The arms of our multirotor are square carbon-epoxy tubes, 20 mm high to within 0.2 mm, with 1 mm walls, clamped between flat plates by M3 bolts. Tightening a bolt would crush the tube. Please design the piece that prevents it, yet still lets the plates grip the tube.

With the bolt's axis as datum: the tube has a 5.1 mm hole through its upper and lower walls, on the axis. The piece is fitted into these holes before the arm is assembled and must stay there. Motor leads pass inside the tube, 4.3 mm from the axis at the nearest. The bolts are tightened to about 1 kN, three times the 330 N that an arm can put on one of them. 1,200 a year.

The bolt has to close the plates onto the tube first, and then meet something solid. I make each sleeve 0.1 mm shorter than its own tube is high, so the tube's walls can be squeezed by 0.1 mm and no further. One length of 19.9 mm wouldn't suit every tube: at 19.8 mm the sleeve would stand 0.1 mm proud and the plates wouldn't grip the tube at all, and at 20.2 mm the walls could be squeezed by 0.3 mm. Before the sleeves are made, measure each arm's tube at its bolts, and enter that height in the program as TUBE_HEIGHT. The sleeves then come out between 19.7 and 20.1 mm long. The one below is for a tube of exactly 20 mm, and is 19.9 mm long.

It is turned from 6061-T6 bar: a plain ring section that needs one turning and one drilling. The outside is 5 mm, which leaves 0.05 mm all round in the tube's holes for epoxy. The bond keeps it in place while the arm is handled. The leads stay 1.8 mm clear.

The bore is 3.2 mm for the M3 bolt. Outer edges have a 0.3 mm chamfer so that the sleeve enters easily. The end face is then the weakest section, π/4 x (4.4² − 3.2²) = 7.2 mm². At 1 kN it sees 140 MPa, which this alloy bears without yielding.

CAD program (CadQuery, mm):

```python
"""Sleeve."""

import cadquery as cq

HOLE = 3.2
BREAK = 0.3
TUBE_HEIGHT = 20  # measured at the bolts of the arm that the sleeve is for, 19.8 to 20.2
SLEEVE_D = 5
SLEEVE_PINCH = 0.1
d = SLEEVE_D
length = TUBE_HEIGHT - SLEEVE_PINCH
bore = HOLE

post = (
    cq.Workplane("XY")
    .circle(d / 2)
    .extrude(length)
    .edges("%CIRCLE")
    .chamfer(BREAK)
    .faces(">Z")
    .workplane()
    .hole(bore)
)

result = post
```
